We need the pressure-sensitive layer for a soft fingertip: squeeze it, and the resistance between two sets of electrodes must fall.

Positions run down the finger's centre line from its holder's top. Fruit bears on the pad somewhere between 86 and 98 mm, with anything from a light touch to 2 N. Underneath is an elastic film, 12 mm wide, from 79 mm to the fingertip at 100.5 mm. It has four bare electrodes, 1.4 mm wide at 2 mm pitch, centred and running lengthwise from 82.5 to 97.5 mm or beyond. A bead of paste must seal your layer to the film all round, and a thin clear skin is then poured over it. The pad is curved and keeps bending, so the layer has to follow. It is laid on with the finger partly curled: the centre line then bends toward the pad at a radius of 58 mm from 75 to 93 mm, and runs straight from there to the fingertip. The film's outer face lies 7 mm from the centre line, on the inside of the bend. 100 a year will do.

Carbon-filled silicone sheet has the right behaviour, since its resistance falls under pressure, and it bends with the pad. The part can then be a plain rectangle, laser-cut and laid on the curve.

The four electrodes span 3 × 2 + 1.4 = 7.4 mm. A width of 10 mm covers them with 1.3 mm to spare on each side, and leaves 1 mm of film beside each edge for the sealing paste.

Lengthwise it runs from 81.5 to 99.5 mm. That covers the whole zone from 86 to 98 mm where fruit can bear, so small and large fruit both press on it. It leaves 1 mm of film at the fingertip for the sealing paste, as at the sides, and still reaches 1.5 mm past the fruit's zone. A layer that ran on to 100.2 mm would leave only 0.3 mm there, which is too little for the paste: the skin could creep under that end as it is poured, and insulate the electrodes.

The film lies inside the bend, so the flat rectangle is shorter than the positions suggest. From 81.5 to 99.5 mm it must be cut (93 − 81.5) × 51 / 58 + (99.5 − 93) = 16.6 mm long, not 18 mm. The model shows the layer curved as laid on, not flat.

It is 0.5 mm thick, which adds little to the pad's height and stiffness. The underside stays free of adhesive over the electrodes, because glue there would insulate them.

CAD program (build123d, mm):

```python
"""Sensing rubber."""

import math
from build123d import *

SPINE = 1.5  # behind the holder's axis
SIDE = 6.5
BANDS = 7
BAND_PITCH = 9
BAND_FIRST = 39
BAND_S = [BAND_FIRST + k * BAND_PITCH for k in range(BANDS)]
ROOT_END, TIP = 34.5, BAND_S[-1] + 7.5
CURL = [(ROOT_END, BAND_S[4], 180), (BAND_S[4], BAND_S[-1], 58)]  # from, to, radius of the spine as it grips
FILM_T = 0.5
TONGUE_S = 81.5
SENSOR_S, SENSOR_W, SENSOR_T = (TONGUE_S, TIP - 1), 10, 0.5  # leaves 1 mm of film at the fingertip for the sealing paste


def station(s):
    """The frame on the spine, s down the finger: x toward the pad, z back toward the root."""
    place = Pos(-SPINE, 0, -min(s, ROOT_END))
    for start, end, radius in CURL:
        turn = math.degrees(min(max(s - start, 0), end - start) / radius)
        place = place * Pos(radius, 0, 0) * Rot(0, -turn, 0) * Pos(-radius, 0, 0)
    return place * Pos(0, 0, -max(s - CURL[-1][1], 0))


def on_finger(s, x=0, y=0):
    return (station(s) * Pos(x, y, 0)).position


def along_spine(section, first, last, mode=Mode.ADD):
    """Runs a section down the finger: extruded where the spine is straight, revolved where it curls."""
    for start, end, radius in [(0, ROOT_END, None), *CURL, (CURL[-1][1], math.inf, None)]:
        start, end = max(start, first), min(end, last)
        if end > start and radius:
            axis = Axis(on_finger(start, radius), (0, -1, 0))
            revolve(station(start) * section, axis, math.degrees((end - start) / radius), mode=mode)
        elif end > start:
            extrude(station(start) * section, end - start, dir=-Plane(station(start)).z_dir, mode=mode)


def strip_section(back, front, width, y=0, edge=0):
    with BuildSketch() as section:
        with Locations(((back + front) / 2, y)):
            Rectangle(front - back, width)
        if edge:
            fillet(section.vertices().group_by(Axis.X)[-1], edge)
    return section.sketch


# Carbon-filled silicone, whose resistance falls as it is pressed
with BuildPart() as rubber:
    along_spine(strip_section(SIDE + FILM_T, SIDE + FILM_T + SENSOR_T, SENSOR_W), *SENSOR_S)

result = rubber.part
```
